If a screwdriving head runs past the machine's middle, a fixed buffer on the beam must catch it. The buffer stands behind the head's carriage, where nothing on the carriage reaches it. Design the piece that does.

Depths count from the carriage's rear face, heights from the beam's top. The carriage arm is 10 thick, from height 1 to 11, and runs 30 forward to a back plate wider than the carriage. Its outer side, 27 from the head's middle, has M4 threads at depths 4.25 and 11.75 forward, at height 6.

The buffer is 10 in diameter. Its axis is at height 6 and 26.5 to the rear, and its tip is 26.5 from the machine's middle. Contact must come just after the head reaches that middle. A 5.5 kg head at 800 mm/s, with its motor still pushing, presses with 900 N and pulls the piece away from the arm. One per head, two heads, 300 machines a year.

A straight piece of bar is enough: 6061-T6, 16 x 10 mm, sawn to 60 and drilled twice. It lies along the arm's outer side and reaches 31 mm to the rear. Its inner face is then 27 mm from the head's middle, so it meets the buffer 0.5 mm past the machine's middle.

The 16 mm lies in the direction of the blow. The weakest section is at the rear screw, where a 4.5 mm hole leaves 5.5 of the 10 mm height. There 900 N x 30.75 mm / (5.5 x 16² / 6) gives 118 MPa, under half the yield strength.

The bar tips about its front end, so a long foot helps the screws. With 29 mm along the arm, the more loaded M4 takes about 1.4 kN. The foot stops 1 mm short of the arm's end and so stays off the back plate.

Both holes go straight through on the bar's centreline, so the same piece fits either head.

CAD program (build123d, mm):

```python
"""Stop dog. On the carriage's outer side; it reaches back over the beam to the fixed buffer.

x counts from the middle of the bar's 16 mm, y up from the beam's mid-height, 40 under its top, and z forward from the carriage's rear face.
"""

from collections import namedtuple
from build123d import *

def grid(across, along, u=0, v=0):
    """The corners of a rectangle about (u, v); two spots if one side is 0."""
    return sorted({(u + i * across / 2, v + j * along / 2) for i in (-1, 1) for j in (-1, 1)})


def about(size, middle=0):
    return (middle - size / 2, middle + size / 2)


CLEAR = {3: 3.4, 4: 4.5, 5: 5.5, 6: 6.6, 8: 9}  # ISO 273
Guide = namedtuple("Guide", "rail_w rail_h pitch seat block_w block_l top skirt holes thread")
MGN15 = Guide(15, 10, 40, 5.5, 32, 42, 16, 4, grid(20, 25), 4)  # MGN15C
BEAM_SEAT = 15
CARRIAGE_T = 10
CARRIAGE_GAP = 82
CARRIAGE_REACH = 30
CARRIAGE_SEAT = BEAM_SEAT + MGN15.top
DOG_W, DOG_SCREWS = 16, grid(0, 7.5, (CARRIAGE_GAP + CARRIAGE_T) / 2, 8)
TURNS = {"+x": Rot(0, 90, 0), "-x": Rot(0, -90, 0), "+y": Rot(-90, 0, 0), "-y": Rot(90, 0, 0), "+z": Rot(0, 0, 0), "-z": Rot(180, 0, 0)}
CENTRE = [(0, 0)]


def point(axis, level, spot):
    """A spot gives the two other coordinates, in the order x, y, z."""
    xyz = list(spot)
    xyz.insert("xyz".index(axis[-1]), level)
    return tuple(xyz)


def block(xs, ys, zs, mode=Mode.ADD):
    with Locations((sum(xs) / 2, sum(ys) / 2, sum(zs) / 2)):
        Box(abs(xs[1] - xs[0]), abs(ys[1] - ys[0]), abs(zs[1] - zs[0]), mode=mode)


def rod(axis, d, span, spots=CENTRE, mode=Mode.ADD):
    with Locations([Pos(point(axis, sum(span) / 2, spot)) * TURNS["+" + axis] for spot in spots]):
        Cylinder(d / 2, abs(span[1] - span[0]), mode=mode)


def holes(axis, d, span, spots=CENTRE):
    rod(axis, d, span, spots, Mode.SUBTRACT)


with BuildPart() as part:
    block(about(DOG_W), (CARRIAGE_GAP / 2, CARRIAGE_GAP / 2 + CARRIAGE_T), (-CARRIAGE_SEAT, CARRIAGE_REACH - 1))
    holes("x", CLEAR[4], about(DOG_W), DOG_SCREWS)

result = part.part
```
